Design the fixed centre of a ducted thruster whose motor runs flooded in sea water. It carries the stator and both shaft bushes and passes the load to the duct: up to 0.65 N m and about 90 N of thrust, either way. Heights count from the duct's inlet plane, along the jet. The duct has four recesses at 90°, 5.3 mm wide, reaching out to 39 mm radius and closed at height 9; a radial screw enters each at height 5. The stator has a 10.3 mm bore and sits from height 10 to 26. The flanged bushes are 7 mm outside and 5 mm long, with 11 x 1 mm flanges; a 4.92 mm shaft runs in their 5 mm bores, and this play must last under water. The turning hub, 36 mm across, starts at height 10. A 36 mm nose cone closes the inlet side with two screws at 12.5 mm radius, in line with two opposite recesses, and a 5.6 mm cable leaves at 11 mm radius, in line with a third. Yearly quantity: 14,400.

The play of 0.08 mm decides the material. Nylon swells in water, so the base is glass-filled PBT, injection moulded in one piece.

A 10 mm tube rises from a 2.5 mm web to height 27. The stator is bonded round it, and a bush sits in each end, so the bearings span the motor's whole length. The tube's bore and outside taper slightly for the mould.

Round the web stands a 36 mm cup that continues the nose cone's line. It ends at height 9, 1 mm short of the turning hub.

Four ribs, 8 mm high and 3.4 mm wide at the foot, carry the thrust. Each takes 22.5 N on a lever of 21 mm, which gives about 18 MPa; the motor's torque adds at most 11 MPa. They end in 5 mm feet that fill the duct's recesses, with 1.8 mm pilots for radial tapping screws. The nose cone's screws get the same pilots, and a 6.5 mm hole passes the cable.

The part in OpenSCAD (millimetres):

```openscad
// Motor base. z = 0 is the duct's mid-length, 22 mm along the jet from its inlet plane.

$fn = 96;
eps = 0.01;

NOZZLE_HALF = 22;
HUB_R = 18;
SHELL = 2.2;
FOOT_R = 39;
FOOT_W = 5;
FOOT_TOP = -13;
ARM_SCREW_Z = -17;
BASE_WEB = 2.5;
TUBE_D = 10;
TUBE_TOP = 5;
STATOR_Z = [-12, 4];
BUSH = [5, 7, 5, 11, 1];  // bore, seat, length, flange, flange thickness
NOSE_SCREW_R = 12.5;
LEAD_HOLE = 6.5;
LEAD_R = 11;
TAPPING_PILOT = 1.8;

ARMS = [0, 90, 180, 270];

low = -NOZZLE_HALF;
web = BASE_WEB - NOZZLE_HALF;
height = FOOT_TOP - low;
seat = BUSH[2] - BUSH[4];

// A hole, down from the current place.
module sink(d, depth) {
    translate([0, 0, -depth]) cylinder(d = d, h = depth + eps);
}

// A block from x = 0, centred on y, with all four sides drafted inwards.
module drafted_block(length, width, h, taper) {
    inset = 2 * h * tan(taper);
    translate([length / 2, 0, 0])
        linear_extrude(height = h, scale = [1 - inset / length, 1 - inset / width])
            square([length, width], center = true);
}

// An upright boss, long in y, with drafted sides.
module drafted_slot(length, width, h, taper) {
    hull()
        for (side = [-1, 1])
            translate([0, side * (length - width) / 2, 0])
                cylinder(r1 = width / 2, r2 = width / 2 - h * tan(taper), h = h);
}

module hub() {
    rotate_extrude()
        polygon([
            // outside
            [HUB_R, low],
            [HUB_R - 0.15, FOOT_TOP],
            [HUB_R - SHELL, FOOT_TOP],
            [HUB_R - SHELL - 0.2, web],
            [6.4, web],
            [6.2, STATOR_Z[0]],
            [TUBE_D / 2 + 0.1, STATOR_Z[0]],
            [TUBE_D / 2 - 0.1, TUBE_TOP],
            // inside
            [BUSH[1] / 2, TUBE_TOP],
            [BUSH[1] / 2, TUBE_TOP - seat],
            [2.9, TUBE_TOP - seat],
            [3.2, low + seat],
            [BUSH[1] / 2, low + seat],
            [BUSH[1] / 2, low]
        ]);
}

difference() {
    union() {
        for (a = ARMS) rotate([0, 0, a]) {
            translate([HUB_R - 1, 0, low])
                drafted_block(FOOT_R - HUB_R - 4, 3.4, height - 1, 5);
            translate([FOOT_R - 8, 0, low])
                drafted_block(8, FOOT_W, height, 0.6);
        }
        for (y = [NOSE_SCREW_R, -NOSE_SCREW_R])
            translate([0, y, low]) drafted_slot(8, 5, height, 0.6);
        hub();
    }

    for (y = [NOSE_SCREW_R, -NOSE_SCREW_R])
        translate([0, y, low - eps])
            cylinder(r1 = TAPPING_PILOT / 2, r2 = TAPPING_PILOT / 2 + 0.09, h = height + 2 * eps);

    translate([LEAD_R, 0, web]) sink(LEAD_HOLE, BASE_WEB + eps);

    for (a = ARMS)
        rotate([0, 0, a]) translate([FOOT_R, 0, ARM_SCREW_Z]) rotate([0, 90, 0])
            sink(TAPPING_PILOT, 7);
}
```
